- Torsion spring that drives a fuse holder's trigger lever when the fuse link melts.
- Datum: the lever's pivot; (out, up) in mm with the lever against its upper stop, where the spring is wound most.
- Spacer on the pivot: 14 mm diameter.
- Lever: a channel with 14.8 mm between its flanks. It turns with the outer end going down, is latched 10° from the stop and ends at 70°.
- Fixed end: bears on a 7.9 mm pin at (24, −18).
- Moving end: pushes down on a 6.5 mm bar in the lever, at (43, −41).
- In the way: a 3 mm axle across the channel at (2, −12.4).
- Also in the way: a fixed crossbar. Its flat face is 10.6 mm from the pivot, nearest at (−9.4, 4.8).
- Torque: about 1.7 Nm latched, with some left at 70°. More would overload the link's tail, which may see 45 N.
- Waits outdoors for years under load. 20,000 a year.

The spring stands wound for years and must then act at once, so rust is the main risk. Stainless spring wire needs no coating that could wear through.

The channel limits the coil to 14.8 mm. About 4.5 turns of 2.5 mm wire at 2.6 mm pitch take 14.3 mm. Fully wound, the mean diameter is 18 mm, which leaves 0.75 mm all round the spacer and the same to the axle. The crossbar is only 0.3 mm away, and the mean diameter grows to 18.8 mm as the coil unwinds, so the coil will rub there. Its play on the spacer keeps it from jamming.

The legs flex too. They are 26 and 63 mm long to where they bear, and count as (26 + 63) / (3π × 18) = 0.5 turn. The rate is 190,000 × 2.5⁴ / (64 × 18 × 5) = 1,290 N·mm per radian. A free spring that stands 78° from its fully wound position is wound 68° when latched and gives only 1.5 Nm, which is 0.2 Nm too little. The free angle must be raised to 86° before the spring is made. Latched, it is then wound 76°, or 1.33 rad, and gives 1.7 Nm. At the end of the swing 16° remain, so the lever doesn't rattle. Fully wound, the wire bends at about 1,260 MPa, which calls for hard-drawn spring wire.

The short leg is straight and bears on the fixed pin. A straight long leg would run into the axle, so that leg is cranked by 33° and passes it with about 1 mm to spare.

The model, in build123d:

```python
"""The lever's spring, fully wound.

The z axis is the lever's pivot, and the wire's centre enters the coil at z = 0.
Turn the part 24.9° counterclockwise about z; then x is out and y is up.
"""

from functools import cache
from build123d import *

COIL_WIRE = 2.5
COIL_R = 9
COIL_PITCH = 2.6
COIL_TURNS = 5
COIL_LEGS = (31, 14, 49)
LEG_IN = 114.9
LEG_OUT = -56
CRANK = 33
CRANK_R = 6
COIL_SWEEP = round(360 * COIL_TURNS + LEG_OUT - LEG_IN, 1)


@cache
def make_flipper_spring():
    with BuildPart() as spring:
        with BuildLine() as path:
            coil = Helix(COIL_PITCH, COIL_PITCH * COIL_SWEEP / 360, COIL_R)
            leg = Line((COIL_R, -COIL_LEGS[0]), coil @ 0)
            out = Line(coil @ 1, coil @ 1 + Vector(0, COIL_LEGS[1]).rotate(Axis.Z, COIL_SWEEP))
            crank = JernArc(out @ 1, out % 1, CRANK_R, CRANK)
            Line(crank @ 1, crank @ 1 + COIL_LEGS[2] * (crank % 1))
        with BuildSketch(Plane(leg @ 0, z_dir=leg % 0)):
            Circle(COIL_WIRE / 2)
        sweep(path=path.wire())
    return spring.part


result = make_flipper_spring()
```
